A boat's kick-up fin needs a fixed pivot that its screw can clamp hard while the fin still turns. From the flat face of the hull's aluminium insert outward come the fin, 8 mm thick with a 10 mm bore, and a disc spring of 20 × 10.2 mm that must be held at a height of 1.0 mm, where it pushes with 620 N. A 1/4-20 button head screw, 19 mm long under a head of 11.1 mm, passes through everything and clamps with 2 kN; it should keep at least 8 mm of thread in the insert. The place is splashed all day, and 300 pieces a year are wanted.

The one size that counts is the distance from foot to flange, since it sets the spring: 8 mm of fin plus 1 mm of spring gives 9 mm. Foot, shank and the flange's underside are turned in one chucking to hold it.

The shank is 9.9 mm for the fin's 10 mm bore, with a 6.5 mm hole for the screw. Of the screw's 2 kN the spring takes 620 N, which leaves 1380 N on the foot. Its chamfered ring has about 35 mm² of contact, so it presses with about 40 MPa, which stainless 316 and the insert's softer aluminium both carry easily. The same steel stands the water.

A 14 mm flange covers the spring's 10.2 mm bore by 1.9 mm all round. It is 1.5 mm thick: the spring bears close to the shank, and 620 N shears that ring with only 13 MPa. Total length is 10.5 mm, which leaves the screw 8.5 mm in the insert.

The hole leaves less than 0.1 mm round the screw, so the fillet under the screw's head would ride on a sharp outer edge and keep the head off the flange. That edge therefore has a 0.5 mm chamfer, which makes room for a fillet of up to 0.57 mm. It opens the hole to 7.5 mm there, and the 11.1 mm head still seats on a ring 1.8 mm wide.

The part in OpenSCAD (millimetres):

```openscad
// Shoulder washer.

$fn = 96;

QUARTER_CLOSE = 6.5;
FIN_T = 8;
FIN_BORE = 10;
FIN_PLAY = 0.1;
SHOULDER_D = 14;
SHOULDER_T = 1.5;
SHOULDER_EDGE = 0.3;
DISC_SET = 1;
SHANK_L = FIN_T + DISC_SET;
CHAMFER = 0.5;  // at the hole's outer edge, clears the fillet under the screw's head

bore = QUARTER_CLOSE / 2;
shank = (FIN_BORE - FIN_PLAY) / 2;
flange = SHOULDER_D / 2;
top = SHANK_L + SHOULDER_T;
c = SHOULDER_EDGE;

// A body of revolution about z through (radius, z) points.
module turned(profile) {
    rotate_extrude() polygon(profile);
}

turned([
    [bore, 0],
    [shank - c, 0],
    [shank, c],
    [shank, SHANK_L],
    [flange, SHANK_L],
    [flange, top - c],
    [flange - c, top],
    [bore + CHAMFER, top],
    [bore, top - CHAMFER]
]);
```
